A battery pack hangs under the flat aluminium chassis of a small outdoor robot, held up by two cable ties. The ties stop it from dropping but not from sliding lengthwise through them. This part, between pack and chassis, must do that.

- Pack: 70 mm long, 55 mm wide, 296 g, in a smooth shrink sleeve. Its top is flat over a width of 36 mm, then rounds off with a 9.4 mm radius.
- The ties cross the pack 16 mm behind and 27 mm ahead of its middle, and can pull it to within 1 mm of the chassis.
- A hole for another tie begins 25 mm to the left of the pack's centreline and must stay open.
- A jerk of 250 N on the 2 kg robot's safety line throws the pack backward with 37 N.
- Dew and summer heat; vibration from four motors.
- Number needed: 10 a year.

Double-sided foam tape grips both the smooth sleeve and the chassis without a bracket or an end stop, and it damps vibration. I cut it as a rectangle of 60 by 40 mm.

That is 2,400 mm², so the 37 N jerk shears the adhesive with only 0.015 MPa. The large area is meant for heat, dew and an imperfectly cleaned sleeve. The length leaves 5 mm of pack free at each end. The width runs 2 mm over the flat on each side, where the sleeve has dropped by less than 0.2 mm, and it stays 5 mm short of the tie hole.

The tape is 1.5 mm thick. The ties squeeze it to 1 mm, which presses the adhesive on and takes up that small drop. A laser cuts it from sheet, so ten a year need no die. To change the pack, the ties and the tape are cut through and replaced.

The model, in CadQuery:

```python
"""Battery pad."""

import cadquery as cq

PAD = (60, 40, 1.5)

result = (
    cq.Workplane("XY")
    .box(*PAD, centered=(True, True, False))
    .edges("|Z")
    .fillet(3)
)
```
